Through this rail a vanity is held to the wall so that it can't tip forward.

- Datum: the rail's centre, 30 mm below the cabinet's top edge.
- Cabinet sides: inner faces 587 mm to left and right, each with two 8 mm dowel bores 12 mm deep, 16 mm above and below the datum.
- It fills the 18 mm between the cabinet's back sheet and the wall.
- The plumbing opening in the back begins 65 mm below the datum.
- Two upright dividers, 18 mm thick, stand against the front of the back sheet, their middles 281 mm to left and right of the datum.
- Studs are 406 mm apart, normally centred on the vanity. Lag screws are 7.94 mm, with 24 mm washers.
- Load: about 175 N forward in all, from loaded open drawers and a climbing child.
- Damp, out of sight.
- Yearly need: 2,000.

When the vanity tries to tip, the sides pull the rail's ends forward while the screws hold it at two points. Each screw takes about 88 N, 384 mm from the nearer side, which makes 34 Nm. Plywood 18 mm thick and 60 mm high, less the 8.5 mm screw hole, has a modulus of about 2,780 mm³, so the stress is 12 MPa.

The 60 mm height stays well above the plumbing opening and gives the washers a full seat. Two dowels in each end, 32 mm apart, stop the rail from turning. Their bores are 20 mm deep, for 30 mm dowels that go 12 mm into the sides.

The two screw holes lie 203 mm from the middle to meet the studs. The rail is plain wood for its whole length, so where the studs lie elsewhere the installer can drill it over them, except within 21 mm of a divider's middle, where the washer has no room.

The part in CadQuery (millimetres):

```python
"""Wall rail, drawn lying flat with the datum at the origin: Y points up, Z away from the wall."""

import cadquery as cq

SIDES = (-1, 1)
CABINET_W = 1210
BOARD = 18
INNER_W = CABINET_W - 2 * BOARD
RAIL_W = 60
WALL_SCREW = 8.5
WALL_SCREW_X = 203
DOWEL = 8
EDGE_BORE = 20
RAIL_DOWELS = (-16, 16)

through = [(s * WALL_SCREW_X, 0) for s in SIDES]

rail = (
    cq.Workplane("XY")
    .box(INNER_W, RAIL_W, BOARD)
    .faces(">Z")
    .workplane(origin=(0, 0, 0))
    .pushPoints(through)
    .hole(WALL_SCREW)
)
for s in SIDES:
    dowels = (
        cq.Workplane("YZ", origin=(s * INNER_W / 2, 0, 0))
        .pushPoints([(y, 0) for y in RAIL_DOWELS])
        .circle(DOWEL / 2)
        .extrude(-s * EDGE_BORE)
    )
    rail = rail.cut(dowels)

result = rail
```
